A vertical lift needs a bottom stop that also supports the lower end of its guide rail. Take the rail's end as z = 0, the rail's centreline as x = 0, and the column's milled seat as zero for distances outward.

The rail is 15 wide and stands 15 out from the seat. A locating shoulder on the seat, 2 high, runs at x = -7.5. The column has clearance holes for M4 screws, driven from behind through 8 mm of wall, at x = 0, z = -6 and -17.

The carriage plate lies 28 to 38 out, and its underside is at z = 15 in the home position. It must land on a urethane buffer, 15 in diameter and 10 high with an M4 × 5 stud, after 5 mm of overrun. The drive can press down with 500 N. A motor stands at x = 20. Yearly need: 150.

The carriage has to meet the buffer 10 mm above the rail's end, and the buffer must stand under the middle of the carriage plate, 33 mm out. A plain block milled from 6061-T6 does this and lets the rail rest on the same top face.

It is 20 mm wide, 43 mm deep and 24 mm high. One side stands in line with the rail's shoulder at x = -7.5. The block's upright edges are rounded by 2 mm, the shoulder's whole height, so the two touch along a line at most, and the screws hold the block in place. The depth leaves 2.5 mm beyond the buffer's edge.

At 500 N the block tries to tip with 500 × 33 = 16,500 N mm. It turns about its lower edge, with the screws 7 and 18 mm above that, so the upper M4 takes about 800 N. Both threads are 9.5 mm deep, and M4 × 16 screws engage 8 mm of them. The buffer's thread is 7 mm deep for its 5 mm stud.

The model, in CadQuery:

```python
"""Stop block. Carries the lower buffer and backs the rail's end. The brief's zero lies here at x = -10, y = -122, z = 190, and outward is -y"""

import math
import cadquery as cq

DOWN = (0, 0, -1)
RIGHT = (1, 0, 0)

PITCH = {3: 0.5, 4: 0.7, 5: 0.8, 6: 1, 8: 1.25, 10: 1.5}
RAIL_W = 15
BLOCK_H = 28
BUFFER_H = 10
OVERRUN = 5
RAIL_X = -10
RAIL_SEAT = -122
RAIL_EDGE = RAIL_X - RAIL_W / 2
CARRIAGE_Y = (RAIL_SEAT - BLOCK_H - 10, RAIL_SEAT - BLOCK_H)
CARRIAGE_Z = (205, 462)
STOP_BLOCK_Z = (166, CARRIAGE_Z[0] - OVERRUN - BUFFER_H)
STOP_BLOCK_SCREWS = [(RAIL_X, 173), (RAIL_X, 184)]


def tapped(places, m, depth):
    """Blind threads; the tap drill goes three pitches deeper."""
    core, floor = (m - PITCH[m]) / 2, depth + 3 * PITCH[m]
    tip = floor + core * math.tan(math.radians(20))
    tool = (
        cq.Workplane("XZ")
        .polyline([(0, 0), (m / 2, 0), (m / 2, depth), (core, depth), (core, floor), (0, tip)])
        .close()
        .revolve(360, (0, 0), (0, 1))
        .val()
    )
    return places.eachpoint(lambda loc: tool.moved(loc), True)


rail_face = cq.Workplane("XZ", origin=(0, RAIL_SEAT, 0))
top_face = cq.Workplane(
    cq.Plane(origin=(RAIL_X, sum(CARRIAGE_Y) / 2, STOP_BLOCK_Z[1]), xDir=RIGHT, normal=DOWN)
)

stop = (
    cq.Workplane("XY", origin=(RAIL_EDGE, CARRIAGE_Y[0] - 5, STOP_BLOCK_Z[0]))
    .box(20, RAIL_SEAT - CARRIAGE_Y[0] + 5, STOP_BLOCK_Z[1] - STOP_BLOCK_Z[0], centered=False)
    .edges("|Z")
    .fillet(2)
    .cut(tapped(rail_face.pushPoints(STOP_BLOCK_SCREWS), 4, 9.5))
    .cut(tapped(top_face.pushPoints([(0, 0)]), 4, 7))
)

result = stop
```
